- Two of these carry each hinged wing of a manure scraper on its upright pin, one from each end of the hinge tube.
- Hinge tube: 25 mm bore, 44 mm outside, 57 mm long.
- Pin: 19.75 mm in diameter, stainless, fixed.
- The tube stands between two fixed plates whose faces are 62 mm apart. The bushes must also keep steel off steel there, with about 1 mm of float left.
- Motion: slow swings of up to 45°, many times an hour.
- Worst load: a head-on blow on the wing, 1,100 N at its toe. The wing's control rod pushes back near the top of the tube, so the upper bush takes about 2,800 N.
- Slurry and wash water reach the joint, and nobody will grease it.
- 1,600 a year.

With no grease and constant wet, I choose acetal on the stainless pin. It is turned from bar in two chuckings.

Each bush has a 16 mm barrel and a 2 mm flange. Two flanges take 4 of the 5 mm between the tube and the plates and leave the 1 mm of float. The flange is 34 mm across and carries the wing's weight, so no steel rubs there.

The 20 mm bore is 18 mm long, so 2,800 N gives 2,800/(20 × 18) = 7.8 MPa, which acetal bears at this slow swing. The barrel is 25.09 mm for a press fit in the 25 mm tube. Pressing closes the bore by roughly the same 0.09 mm, which leaves about 0.15 mm on the pin. Edges are broken by only 0.3 mm, to keep the bearing length. All four bushes are the same piece.

The part in CadQuery (millimetres):

```python
"""Wing bush."""

import cadquery as cq

BUSH_FLANGE = 2
EDGE = 0.3

result = (
    cq.Workplane("XY")
    # flange
    .circle(34 / 2)
    .extrude(BUSH_FLANGE)
    .edges("%CIRCLE")
    .chamfer(EDGE)
    # shank
    .faces("<Z")
    .workplane()
    .circle(25.09 / 2)
    .extrude(16)
    .faces("<Z")
    .edges()
    .chamfer(EDGE)
    # bore, with a lead-in at both ends
    .faces("<Z")
    .workplane()
    .hole(20)
    .faces("<Z or >Z")
    .edges(cq.selectors.RadiusNthSelector(0))
    .chamfer(EDGE)
)
```
